This socket brings air out of a pump unit and takes a quick-release hose plug. Datum: the outer seat on the housing wall, y outward along the axis, sizes in mm.

- Wall: flat, 2.4 thick, with a hole 10.3 across and flats 9.3 apart; the round seat is 14.4 across. Inside goes an M10 × 0.75 nut, 2 thick.
- Plug, when home: nose 6.06 across down to y = −6.5, with a 4 × 1.5 O-ring on a 4 mm groove at y = −3.2; shank 6.9 across from y = 1.3; grip from y = 6.3.
- Two opposite plug pins, 2 across and 11.6 over their ends, at y = 2.1. The plug locks by a 60° turn that can be felt.
- Inside the unit, a silicone tube of 3 bore is pushed on. Room: 20 behind the seat.
- Loads: 50 N outward on the plug; up to 1.1 bar in use, to be sized for 1.2 bar.
- 30,000 a year.

Acetal suits a plug that slides and turns at every use. The socket is moulded over a core pin that shuts off in the two windows, and its M10 thread is then chased on a lathe.

A 14 mm flange, 0.8 mm thick, bears on the wall's seat while the nut draws from inside. Flats 9 mm apart keep the body from turning with the plug.

The 6.4 mm bore leaves 1.2 mm for the 1.5 mm ring, a squeeze of 20%. Its floor is at y = −7, so the nose stops 0.5 mm short of it.

Each pin enters an L-shaped window in the 12 mm spigot and turns under a lip 2.9 mm deep. A bump of 0.45 mm marks the locked place. The pin rests beside the lip's root, so its 25 N share bends the lip little. The spigot ends at y = 6, clear of the grip. A barb 4.1 mm across stretches the 3 mm tube behind.

CAD program (FreeCAD, mm):

```python
"""Air socket. Each pin of the plug goes in by one side of an L-shaped window, and is turned past a detent behind its lip."""

import FreeCAD as App
import Part
from FreeCAD import Vector
import math

SMALL_BARB = dict(crest=3.8, stem=3.3, long=6)


def barb(y, way, crest, stem, long):
    """Half outline (radius, y) of a hose barb, from its root at y to its tip."""
    tip = stem / 2 - 0.2
    outline = [(stem / 2, 0), (stem / 2, long - 3.4), (crest / 2, long - 3.1), (tip, long)]
    return [(r, y + way * s) for r, s in outline]


def polygon(points):
    """A flat face in XY with these corners."""
    corners = [Vector(x, y, 0) for x, y in points]
    return Part.Face(Part.makePolygon(corners + corners[:1]))


def spun(points):
    """A half outline (radius, length) turned about Y."""
    profile = polygon([(0, points[0][1]), *points, (0, points[-1][1])])
    return profile.revolve(Vector(0, 0, 0), Vector(0, 1, 0), 360)


AIR_THREAD = 10
AIR_FLATS = 9
PORT_FLAT = 14.4
AIR_FLANGE_D, AIR_FLANGE_T = PORT_FLAT - 0.4, 0.8  # the nut draws the wall against this flange
AIR_BORE = 6.4
AIR_DEPTH = 8.5
SPIGOT_D, SPIGOT_BORE, SPIGOT_L, PIN_D, PIN_Y, TWIST, DETENT = 12, 7.2, 6, 2, 2.1, 60, 0.45  # the hose plug's bayonet


def air_socket_bore():
    floor = 1.5 - AIR_DEPTH
    return [(0.7, -AIR_DEPTH - SMALL_BARB["long"] - 0.1), (0.78, floor), (AIR_BORE / 2 - 0.04, floor), (AIR_BORE / 2 + 0.04, -0.4), (SPIGOT_BORE / 2, 0.8), (SPIGOT_BORE / 2 + 0.05, SPIGOT_L + 0.1)]


swing, body = SPIGOT_D / 2 * math.sin(math.radians(TWIST / 2)) + PIN_D / 2, AIR_THREAD / 2
lip, floor = PIN_Y + PIN_D / 2, PIN_Y - PIN_D / 2 - 0.3

socket = spun([*barb(-AIR_DEPTH, -1, 4.1, 3.7, SMALL_BARB["long"])[::-1], (body - 0.7, -AIR_DEPTH), (body, 0.7 - AIR_DEPTH), (body, 0),
               (AIR_FLANGE_D / 2, 0), (AIR_FLANGE_D / 2, AIR_FLANGE_T), (SPIGOT_D / 2, AIR_FLANGE_T), (SPIGOT_D / 2, SPIGOT_L - 0.4), (SPIGOT_D / 2 - 0.4, SPIGOT_L)])
for way in (1, -1):
    x = way * (AIR_FLATS / 2 + 1)
    socket = socket.cut(Part.makeBox(2, 2 * AIR_DEPTH, AIR_THREAD, Vector(x - 1, -2 * AIR_DEPTH, -AIR_THREAD / 2)))
socket = socket.cut(spun(air_socket_bore()))

window = polygon([(-swing - 0.3, floor), (swing - 0.1, floor), (swing - 0.1, lip), (1.3, lip), (0.5, lip - DETENT), (0.1, lip - DETENT), (-0.6, lip + 0.3), (-0.6, SPIGOT_L + 1), (-swing - 0.3, SPIGOT_L + 1)])
window = window.extrude(Vector(0, 0, SPIGOT_D))
for angle in (0, 180):
    socket = socket.cut(window.rotated(Vector(0, 0, 0), Vector(0, 1, 0), angle))

result = socket.removeSplitter()
Part.show(result)
```
